- Top plate of the hub of a five-armed hydraulic grab. It joins the central socket, from which the grab hangs, to the arms. 60 a year.
- Datum: the vertical centre axis and the plate's underside.
- Arms: five, 72° apart. Each has two upright plates, 8 mm thick, inner faces 80 mm apart. Their upper edges meet the underside out to radius 283, then step up and stand beside this part to radius 303. It must hold them at their spacing for welding.
- Socket: an 80 mm round spigot passes down through the centre. Ribs below brace it out to radius 240.
- Two G 3/8 bulkhead fittings (thread 16.7 mm) stand at radius 175, midway between the front arm and its neighbours. Their nuts are 24 mm across flats.
- Load: 26 kN hanging load including shock, shared by the arms.
- Outdoors, wet and muddy.

The part is flat, joins welded plates and changes nothing in height, so it is laser-cut from 10 mm S355 and needs no machining.

- **Plan:** a star with five arms, reaching to radius 303 and about 100 mm wide where their tongues begin.
- **Tongues:** from radius 283 each arm narrows to 80 mm and fits between the two upright plates. It sets their spacing, so the weld jig doesn't have to.
- **Fillets of 170 mm between arms:** they put the plate's edge at radius 203 there. The corners of a 24 mm nut at radius 175 reach 189, so the nut seats fully. A fillet of 100 mm would put the edge at about 154, inside the fitting's own centre.
- **Holes:** 80.35 mm for the socket, a slip fit for welding, and two of 17.5 mm for the fittings. All are cut with the outline.

It is painted with the finished hub.

The part in build123d (millimetres):

```python
"""Deck."""

import math
from build123d import *

TINES = 5
PITCH = 360 / TINES
FRONT = -90  # bearing of the front arm
SLIP = 0.35  # of a laser-cut hole round what is welded into it
PLATE_T = 10
DECK_REACH, DECK_FILLET = 303, 170
ARM_W = 98
WEB_T = 8
WEB_W = 96  # over the two webs of an arm
DECK_TONGUE = 283
SOCKET_SPIGOT = 80  # it runs on below the deck, between the ribs
BULKHEAD_R = 175
BULKHEAD_HOLE = 17.5
BULKHEAD_DROP = 20


def sin(a):
    return math.sin(math.radians(a))


def cos(a):
    return math.cos(math.radians(a))


def polar(length, angle):
    return Vector(length * cos(angle), length * sin(angle))


BULKHEADS = [(FRONT - PITCH / 2, BULKHEAD_DROP), (FRONT + PITCH / 2, 0)]


def star(reach, radius):
    """Five arms with a fillet between each two."""
    with BuildSketch() as plan:
        with PolarLocations(0, TINES, FRONT):
            Rectangle(reach, ARM_W, align=(Align.MIN, Align.CENTER))
        fillet(plan.vertices().sort_by_distance((0, 0, 0))[:TINES], radius)
    return plan.sketch


def tongued(reach, radius, start):
    """A star whose arms end in tongues."""
    with BuildSketch() as plan:
        add(star(reach, radius))
        with PolarLocations(start - SLIP, TINES, FRONT), GridLocations(0, WEB_W + 2 * WEB_T, 1, 2):
            Rectangle(reach, 4 * WEB_T, align=(Align.MIN, Align.CENTER), mode=Mode.SUBTRACT)
    return plan.sketch


with BuildPart() as deck:
    extrude(tongued(DECK_REACH, DECK_FILLET, DECK_TONGUE), PLATE_T)
    Hole((SOCKET_SPIGOT + SLIP) / 2)
    with Locations([polar(BULKHEAD_R, angle) for angle, _ in BULKHEADS]):
        Hole(BULKHEAD_HOLE / 2)

result = deck.part
```
